This shaft turns inside a wheel's hub drive. It joins motor, reducer, brake and encoder.

Positions in mm along the axis, from the drive's mounting face, positive toward the wheel:
- Two ball bearings 12 × 28 × 8, at -4 to 4 and 63 to 71; inner rings pressed on.
- Magnet ring, bore 40, bonded on from 18 to 52.
- Brake disc, bore 10, from -26 to -12, and reducer pinion, bore 10, from 72 to 94. Each has a 3 × 3 × 10 key, centred at -19 and 83.
- Encoder ring, bore 8, from -55.5 to -45.5.
- Free length: -57.5 to 94.

Duty: 2 N m, 3.2 peak, at 3,000 rpm. The magnet ring must run true in the stator. 240 a year.

Everything is slid on from one end or the other, so the diameters step down both ways from the magnets: 12 mm for the bearings, 10 for the keyed parts, 8 for the encoder. The shaft is 148 mm long.

C45 is turned from both ends. Bearing, magnet, keyed and encoder seats are then ground in one holding, so that they share an axis. The bearing seats are 12.01 mm for a light press. The magnet seat is 39.97 mm, which leaves 0.03 mm for adhesive.

A 44 mm collar stops the magnet ring at 52. The ring sits on two lands, each 8 mm long. Between them the shaft drops to 22 mm, which saves weight and inertia.

Torque is easily carried. At 3.2 N m the 8.2 mm left under a keyway sees 30 MPa in shear, and the key bears 640 N on 7 × 1.2 mm, or 76 MPa. Both keyways face the same way.

The model, in CadQuery:

```python
"""Rotor shaft."""

import cadquery as cq

STATOR_AT = 50
STACK = 30
MAGNET_BORE = 40
MAGNET_LAND = 8
ROTOR_BEARINGS_AT = (-4, 63)  # 6001: 12 x 28 x 8
ENCODER_SEAT, KEYED_SEAT, ROTOR_SEAT, MAGNET_SEAT = 7.97, 9.98, 12.01, MAGNET_BORE - 0.03
KEYS_AT, KEY_W, KEY_L, KEY_DEEP = (-19, 83), 3, 10, 1.8  # DIN 6885 on a 10 mm shaft


def half_section(*corners):
    """Half section of a turned piece, from corners (diameter, z) or (diameter, z, chamfer)."""
    points = []
    for k, (d, z, *edge) in enumerate(corners):
        here = cq.Vector(d / 2, z)
        beside = [cq.Vector(c[0] / 2, c[1]) for c in (corners[k - 1], corners[(k + 1) % len(corners)])]
        points += [here + (p - here).normalized() * edge[0] for p in beside] if edge else [here]
    return cq.Workplane("XZ").polyline(points).close()


rear, front = ROTOR_BEARINGS_AT
magnets = (STATOR_AT - STACK - 2, STATOR_AT + 2)
shaft = half_section(
    (0, -56), (ENCODER_SEAT, -56, 0.5), (ENCODER_SEAT, -45), (KEYED_SEAT, -45, 0.4), (KEYED_SEAT, rear - 1), (ROTOR_SEAT, rear - 1, 0.4), (ROTOR_SEAT, rear + 8),
    (16, rear + 8), (16, rear + 10), (22, rear + 14), (22, magnets[0]), (MAGNET_SEAT, magnets[0], 0.8),
    (MAGNET_SEAT, magnets[0] + MAGNET_LAND), (22, magnets[0] + MAGNET_LAND), (22, magnets[1] - MAGNET_LAND), (MAGNET_SEAT, magnets[1] - MAGNET_LAND),
    (MAGNET_SEAT, magnets[1]), (44, magnets[1]), (44, magnets[1] + 3, 0.5), (16, magnets[1] + 3), (16, front), (ROTOR_SEAT, front), (ROTOR_SEAT, front + 8.6, 0.4), (KEYED_SEAT, front + 8.6),
    (KEYED_SEAT, 92, 0.5), (0, 92),
).revolve(360, (0, 0, 0), (0, 1, 0))
keyways = (
    cq.Workplane("YZ", origin=(5 - KEY_DEEP, 0, 0))
    .pushPoints([(0, z) for z in KEYS_AT])
    .slot2D(KEY_L, KEY_W, 90)
    .extrude(KEY_W)
)

result = shaft.cut(keyways)
```
